After a parachute landing a drone of about 20 kg settles on its belly and may be dragged over grass and stones. It needs a replaceable wearing part there.

- The belly is straight from front to back and nearly flat: 15 mm from the centre line it has risen by no more than 0.3 mm. Its skin is 1.6 mm thick.
- Behind the skin runs a wooden keel with 2.4 mm pilot holes at x = 0, 150, 300 and 450 mm on the centre line, for 3.5 x 20 mm countersunk wood screws.
- Drain holes of 5 mm must stay open: one on the centre line at x = -57, and others 22 mm to one side.
- Load: 200 N down and about 100 N of drag, with knocks.
- Mud, rain, -15 to 40 °C.
- 150 a year, plus spares.

I make it of HDPE, which slides well, stays tough in frost and takes up no water. It is cheap enough to throw away.

The strip is 30 mm wide, which leaves 4.5 mm to the side drains, and 545 mm long, from x = -45 to 500. Its rear end stops 9.5 mm short of the rear drain's edge. The belly is so nearly flat over 30 mm that the back can stay flat, and a router cuts it from sheet in one setting.

It is 6 mm thick. The running edge has a 3 mm chamfer all round and both ends are round, so that it rides over stones. Four holes 3.7 mm wide, one round and three slotted, are countersunk at 90° and bring the screw heads flush. The heads wear along with the face, so the strip is changed before their drives are gone.

The slots are there for frost. HDPE shrinks by about 0.00015 per degree and the wooden keel hardly at all: from 20 to -15 °C that is 0.00015 x 450 x 35 = 2.4 mm between the outer screws, where round holes would give 0.2 mm and the strip would drag the screws askew. So the holes at x = 0, 300 and 450 are lengthwise slots, 3.7 mm wide and 7.7 mm long, countersunk along their whole length, with their screws only just snug. They give 2.1 mm each way, and the farthest needs 0.00015 x 300 x 35 = 1.6 mm. The round hole at x = 150 takes all 100 N of drag: 100 / (3.5 x 4.35) = 6.6 MPa under the countersink, which HDPE bears.

The part in CadQuery (millimetres):

```python
"""Skid. Drawn with its running face up; x = 350 here is x = 0 on the belly."""

import cadquery as cq

SKID_W, SKID_H, SKID_X = 30, 6, (305, 850)
SKID_SCREWS = [350 + 150 * k for k in range(4)]
SKID_FIXED = SKID_SCREWS[1]  # the round hole; the others are slots, as HDPE shrinks in frost and the keel doesn't
SKID_SCREW_D = 3.5
SKID_CLEAR = 3.7
SKID_SLOT = 7.7  # overall length: 2.1 each way for the screw

part = (
    cq.Workplane("XY")
    .center(sum(SKID_X) / 2, 0)
    .slot2D(SKID_X[1] - SKID_X[0], SKID_W)
    .extrude(SKID_H)
    .faces(">Z")
    .edges()
    .chamfer(SKID_H / 2)
)
part = part.cut(
    cq.Workplane("XY")
    .pushPoints([(x, 0) for x in SKID_SCREWS if x != SKID_FIXED])
    .slot2D(SKID_SLOT, SKID_CLEAR)
    .extrude(SKID_H)
)
slots = part.faces(">Z").val().innerWires()
part = part.newObject([edge for slot in slots for edge in slot.Edges()]).chamfer(
    SKID_SCREW_D - SKID_CLEAR / 2
)  # the slots' countersink, 90 degrees
part = (
    part.faces(">Z")
    .workplane(origin=(SKID_FIXED, 0, SKID_H))
    .cskHole(SKID_CLEAR, 2 * SKID_SCREW_D, 90)
)

result = part
```
